Four supports lift a model aircraft's arms above a carrier plate, 41 mm from the plate's top to the underside of a 4 mm saddle. Of that height, 20 mm is loose 12 mm round shims, which users move below the plate to lower the craft. An M4 x 35 screw comes up through 27 mm of plate and shims, and an M4 x 12 countersunk screw comes down through the saddle, which must be free to swivel when set. Thrust is about 8 N on each support, in any direction. With four to a stand, 400 are needed a year.

Taking the shims from the height leaves 41 − 20 = 21 mm for the post. It is 12 mm across, the same as the shims, so the stack has no ledges and seats on its full face.

One M4 thread runs right through. Each screw enters about 8 mm, two diameters, so some 5 mm stays free between their tips. A through thread is also easier to tap and clean than two blind ones, and the post has no wrong end.

The load is small: 8 N at the top of a 41 mm stack is 0.33 N m, which the clamped faces carry. Plain 12 mm 6061 bar is therefore enough, faced, chamfered by 0.5 mm, tapped and anodised. A round post also lets the saddle be turned to any arm's angle.

CAD program (CadQuery, mm):

```python
"""Post, drawn upward from its lower end, which stands 20 above the plate's top when five shims lie between them."""

import cadquery as cq

LEAD_IN = 0.5  # chamfer of the post's outer edges
HANGER_DROP = 36
POST_D = 12
POST_SCREW = 4
SHIM_T = 4
SHIMS_OVER = 5
SADDLE_T = 4
CRAFT_Z = 4  # the aircraft's zero level above the stand's pitch axis; the plate's top lies HANGER_DROP below that axis
LIMB_Z = 5
SADDLE_Z = CRAFT_Z + LIMB_Z - SADDLE_T
POST_L = SADDLE_Z + HANGER_DROP - SHIMS_OVER * SHIM_T

post = (
    cq.Workplane("XY")
    .circle(POST_D / 2)
    .extrude(POST_L)
    .edges("%CIRCLE")
    .chamfer(LEAD_IN)
    .faces(">Z")
    .workplane(centerOption="CenterOfBoundBox")
    .hole(POST_SCREW)  # tapped through
)

result = post
```
